Fat drips from the front of a grill's grate into this trough and must run left into a hanging cup. Measured from the grill's middle, the drip line spans 498 mm to either side. The trough lies loose in two cradles at 511 mm left and right, whose notches are 50.6 mm wide and whose floors lie 50 and 18 mm below a level rim. The cup hangs from the rim on a 3 mm wire at 547 mm left, clear of a control panel that ends at 513 mm. That panel's top is 68 mm below the rim when the grate is lowest. Expect half a litre of hot fat; the cup holds only 0.19 litre, and a spare of the same size waits on the shelf. 150 a year, washed often.

A level rim with a falling floor keeps the drip height the same everywhere while the fat still runs. The floor drops 35 mm over 1,115 mm, or 1.8 degrees, to suit the cradles.

- **Section:** a U, 50 mm wide, 52 mm deep at the left and 17 mm at the right. The deep end stays 16 mm above the panel.
- **Length:** it runs from 571 mm left to 544 mm right. This covers the whole drip line and reaches out over the cup.
- **Drain:** a 14 mm hole, 24 mm from the left end. Above it, notches 4 mm wide and 3 mm deep in both rims keep the cup's wire in place. The drain can't be shut, so half a litre takes two changes of cup, each made before the cup is full, or hot fat runs over.
- **Making:** 0.91 mm stainless 304, laser-cut with tapered sides and folded twice. The open ends take welded plates, which the model still lacks.
- **Lugs:** without them nothing stops the trough sliding lengthwise, and about 33 mm to the left takes its right end off the cradle. So two stainless lugs, 12 mm long, 20 mm wide and 4.76 mm thick, are welded under the floor, centred 502 mm left and right of the grill's middle, just inside the cradles. They leave the trough about 3 mm of play, and it still comes out for washing: up 6 mm, then forward from under the grate's ends. The left one clears the panel by 13 mm.

The part in FreeCAD (millimetres):

```python
"""Trough. x runs right from its left end, which hangs 571 mm left of the grill's middle; z runs up from the underside of its floor."""

from math import cos, radians, sin

import FreeCAD as App
import Part
from FreeCAD import Vector

SKIN = 0.91
TROUGH_X = -571
TROUGH_W = 50
TROUGH_L = 1115
TROUGH_H = 52
TROUGH_FALL = 1.8
DRAIN_D = 14
CUP_X = -547
BAIL_D = 3
BAIL_NOTCH = 3
LUG_X = 502  # to either side of the grill's middle
LUG_L = 12
LUG_W = 20
LUG_T = 4.76

z = TROUGH_H * cos(radians(TROUGH_FALL))
fall = radians(TROUGH_FALL)
rim = App.Placement(Vector(0, 0, z), App.Rotation(Vector(0, 1, 0), TROUGH_FALL))


def rounded_block(width, radius):
    """Block as long as the trough, its two long bottom edges rounded."""
    block = Part.makeBox(TROUGH_L, width, TROUGH_H, Vector(0, -width / 2, 0))
    edges = [e for e in block.Edges if e.BoundBox.XLength > TROUGH_L / 2 and e.BoundBox.ZMax < radius]
    return block.makeFillet(radius, edges)


# drawn with its floor level; it hangs with its rim level
inside = rounded_block(TROUGH_W - 2 * SKIN, SKIN).translated(Vector(0, 0, SKIN))
above = Part.makeBox(3 * TROUGH_L, 2 * TROUGH_W, TROUGH_H, Vector(-1.5 * TROUGH_L, -TROUGH_W, 0))
above.Placement = rim
trough = rounded_block(TROUGH_W, 2 * SKIN).cut(inside).cut(above)

# keeps the cup's bail over the drain
notch = Part.makeBox(
    BAIL_D + 1,
    2 * TROUGH_W,
    2 * BAIL_NOTCH,
    Vector(CUP_X - TROUGH_X - (BAIL_D + 1) / 2, -TROUGH_W, -BAIL_NOTCH),
)
notch.Placement = rim
trough = trough.cut(notch)
drain = Part.makeCylinder(DRAIN_D / 2, 4 * SKIN, Vector(CUP_X - TROUGH_X, 0, -2 * SKIN))

# welded under the floor, just inside the cradles: it can't slide lengthwise
# (hung with its rim level, the trough's underside swings right by TROUGH_H * sin(fall))
middle = -TROUGH_X - TROUGH_H * sin(fall)
lugs = [
    Part.makeBox(LUG_L, LUG_W, LUG_T, Vector(middle + x - LUG_L / 2, -LUG_W / 2, -LUG_T))
    for x in (-LUG_X, LUG_X)
]

result = trough.cut(drain).multiFuse(lugs).removeSplitter()
Part.show(result)
```
